We need the roof plate of a gripper head, which everything else in the head hangs from. The origin is the mast's axis.

- Two upright side plates, 8 mm thick and 110 mm apart outside, are welded underneath. Their top edges run from 72 mm in front to 152 mm behind.
- The mast's foot, 54 mm across, stands on top, held from below by four M8 screws on a 36 mm circle, at 45 degrees to the plate's edges.
- An air cylinder, 95.5 mm square, stands on top 76 mm behind the axis. Four M8 screws on a 72 mm square come down through it. Its 20 mm rod works through the roof and pulls up with 3.8 kN, so the cylinder presses down as hard.
- A sheet cover laps over the front edge, with two M5 screws 61 mm forward and 36 mm either side.
- Two 12 mm hoses go down 32 mm forward and 33 mm to the right, seen from the front.

It hangs over unpainted goods. Make 30 a year.

The cylinder's push is the main load. Its body is slightly wider than the 94 mm between the side plates, so most of the force goes straight down into them. Even if it all acted in the middle of the span, a 10 mm plate would see 3,770 x 94 / 4 / 992 mm³ = 89 MPa beside the rod's hole.

The plate is 304 stainless, bare, 110 x 224 mm, and matches the side plates' outline. Laser cutting gives the outline and all the holes in one step.

Four 9 mm holes pass the mast's screws. The cylinder's M8 and the cover's M5 screws get threads in the plate itself, so no nuts are needed inside the head; 10 mm is more than one diameter for the M8. They are tapped after welding. The rod's hole is 36 mm, 8 mm clear all round, and a 26 mm hole takes both hoses.

CAD program (CadQuery, mm):

```python
"""Head top."""

import math
import cadquery as cq

CLEAR = {4: 4.5, 5: 5.5, 6: 6.6, 8: 9, 10: 11, 12: 13.5, 16: 17.5, 20: 22}  # ISO 273, medium
HEAD_W = 110
HEAD_TOP_T = 10
HEAD_FRONT = -72
HEAD_REAR = 130
COVER_LAP = 22
COVER_SCREW_X = 36
COVER_SCREW_IN = 11
HEAD_HOSE_AT, HEAD_HOSE_HOLE = (33, -32), 26
GRIP_CYLINDER = dict(side=95.5, length=104, holes=72, through=8.5, rod=20, out=10, thread=12, deep=20)  # ISO 21287, 80 x 50
GRIP_Y = 76
NECK_PCD = 36
SIDES = (-1, 1)


def polar(radius, angle):
    return radius * math.cos(math.radians(angle)), radius * math.sin(math.radians(angle))


def bolt_circle(count, diameter, first=0):
    return [polar(diameter / 2, first + k * 360 / count) for k in range(count)]


def square(width, height=None):
    return [(x * width / 2, y * (height or width) / 2) for x in SIDES for y in SIDES]


NECK_SCREWS = bolt_circle(4, NECK_PCD, 45)
GRIP_SCREWS = [(x, y + GRIP_Y) for x, y in square(GRIP_CYLINDER["holes"])]
COVER_SCREWS = [(side * COVER_SCREW_X, HEAD_FRONT + COVER_SCREW_IN) for side in SIDES]

top = (
    cq.Workplane("XY")
    .moveTo(0, (HEAD_FRONT + HEAD_REAR + COVER_LAP) / 2)
    .rect(HEAD_W, HEAD_REAR + COVER_LAP - HEAD_FRONT)
    .pushPoints(NECK_SCREWS).circle(CLEAR[8] / 2)
    .pushPoints(GRIP_SCREWS).circle(8 / 2)
    .pushPoints(COVER_SCREWS).circle(5 / 2)
    .pushPoints([(0, GRIP_Y)]).circle((GRIP_CYLINDER["rod"] + 16) / 2)
    .pushPoints([HEAD_HOSE_AT]).circle(HEAD_HOSE_HOLE / 2)
    .extrude(HEAD_TOP_T)
)

result = top
```
